Top, front wall and floor of the electrical box behind a mower's frame. Datum: middle of the front wall's lower outside edge; (y across, z up) on the wall, (x rearward, y) on the floor, in mm.

- End walls 577 apart, 130 deep, 198 high; the rear is open for a panel. 15 mm square tubes, 1.5 thick, are welded inside the rear edges of top and floor and stiffen them.
- Frame: four M6 bolts at y ±260, z 20 and 112.
- Cable sockets, 25 mm: (-243, 172), (203, 172), (243, 172); 12 mm: (±274, 184).
- Two motor controllers, M4 at ±50, ±16 about (-130, 170) and (0, 170).
- Circuit board, four 4.2 mm standoffs at ±70, ±41 about (148, 104).
- Floor: M6 at (59, -254.5) and (59, 80.5); M4 at (35, 165), (99, 165), (28, 240), (92, 240).
- The full box weighs 15 kg; 400 N downward on the top rear edge, 122 from the wall.
- Rain gets in and must drain.
- 600 a year.

One 1.5 mm DC01 sheet, laser cut and bent twice into a channel, gives top, wall and floor without a seam between them. All holes are cut in the flat, so their positions don't depend on the welder.

The load hangs behind the wall. Leaning and the box's own weight together give 400 x 0.122 + 147 x 0.065 = 58 N m, and over the 92 mm between bolt rows that pulls about 320 N on each upper bolt. The four 8.7 mm bolt holes take clinch nuts, whose bodies sit inside the box. The bolts therefore pull them against the sheet and not out of it, and can be done up from the frame's side alone.

The socket holes have 0.2 mm of play. The M4 and M6 holes are 4.5 and 6.6 mm. Two 5 mm drains lie near the floor's front corners, 15 mm behind the wall. How far the thin wall gives under the full load is to be tested.

The model, in CadQuery:

```python
"""Box shell; x rearward, y to the right, z up. The brief's datum lies at (445, 0, 192)."""

import cadquery as cq

SIDES = (-1, 1)  # left, right
CLEAR = {3: 3.4, 4: 4.5, 5: 5.5, 6: 6.6, 8: 9, 10: 11}  # clearance holes
CLINCH = {4: (5.4, 7.9, 2), 6: (8.7, 11, 4)}  # clinch nuts: hole, body, height
THIN, THIN_R = 1.5, 1.5  # sheet thickness, inside bend radius
BOX_X, BOX_DEEP, BOX_HALF, BOX_Z, BOX_H = 445, 130, 290, 291, 198
BOX_FLOOR = BOX_Z - BOX_H / 2 + THIN
BOX_BRACKET_Y = 260
BOX_BOLT_Z = (212, 304)
BOX_BOLTS = [(s * BOX_BRACKET_Y, z) for s in SIDES for z in BOX_BOLT_Z]
SOCKET_PLAY = 0.2
SOCKETS = {"left motor": (25, -243, 364), "right motor": (25, 203, 364), "deck": (25, 243, 364), "left lift": (12, -274, 376), "right lift": (12, 274, 376)}  # thread, y, z
DRAINS, DRAIN_D = [(460, s * 276) for s in SIDES], 5
BATTERY, BATTERY_X, BATTERY_Y = (98, 151, 95), 504, -87
STRAP_T = 2
STRAP_FOOT = 24
STRAP_PLAY = 0.5
STRAP_SCREWS = [(BATTERY_X, BATTERY_Y + s * (BATTERY[1] + STRAP_PLAY + STRAP_T + STRAP_FOOT / 2 + 2)) for s in SIDES]
DRIVERS_AT = [(-130, 362), (0, 362)]
DRIVER_SCREWS = [(a * 50, b * 16) for a in SIDES for b in SIDES]
BOARD = (150, 92)
BOARD_AT = (148, 296)
BOARD_INSET = 5
STANDOFF_D = 4.2
BOARD_HOLES = [(a * (BOARD[0] / 2 - BOARD_INSET), b * (BOARD[1] / 2 - BOARD_INSET)) for a in SIDES for b in SIDES]
CONTACTOR_AT = (512, 165)
FUSE_AT = (505, 240)
UNIT_SCREWS = 64

WALL_SCREWS = [(y + a, z + b) for y, z in DRIVERS_AT for a, b in DRIVER_SCREWS]
STANDOFFS = [(BOARD_AT[0] + a, BOARD_AT[1] + b) for a, b in BOARD_HOLES]
FLOOR_SCREWS = [(x + s * UNIT_SCREWS / 2, y) for x, y in (CONTACTOR_AT, FUSE_AT) for s in SIDES]


def block(x, height, r):
    """A block from x to the rear of the box, its two front edges along y rounded."""
    return (
        cq.Workplane("XY", origin=(x, 0, BOX_Z))
        .box(BOX_X + BOX_DEEP - x, 2 * (BOX_HALF - THIN), height, centered=(False, True, True))
        .faces("<X")
        .edges("|Y")
        .fillet(r)
    )


shell = block(BOX_X, BOX_H, THIN_R + THIN).cut(block(BOX_X + THIN, BOX_H - 2 * THIN, THIN_R))

wall = cq.Workplane("YZ", origin=(BOX_X, 0, 0))
for holes, d in ((BOX_BOLTS, CLINCH[6][0]), (WALL_SCREWS, CLEAR[4]), (STANDOFFS, STANDOFF_D)):
    shell = shell.cut(wall.pushPoints(holes).circle(d / 2).extrude(THIN, combine=False))
for d, y, z in SOCKETS.values():
    shell = shell.cut(wall.pushPoints([(y, z)]).circle((d + SOCKET_PLAY) / 2).extrude(THIN, combine=False))

floor = cq.Workplane("XY", origin=(0, 0, BOX_FLOOR))
for holes, d in ((STRAP_SCREWS, CLEAR[6]), (FLOOR_SCREWS, CLEAR[4]), (DRAINS, DRAIN_D)):
    shell = shell.cut(floor.pushPoints(holes).circle(d / 2).extrude(-THIN, combine=False))

result = shell
```
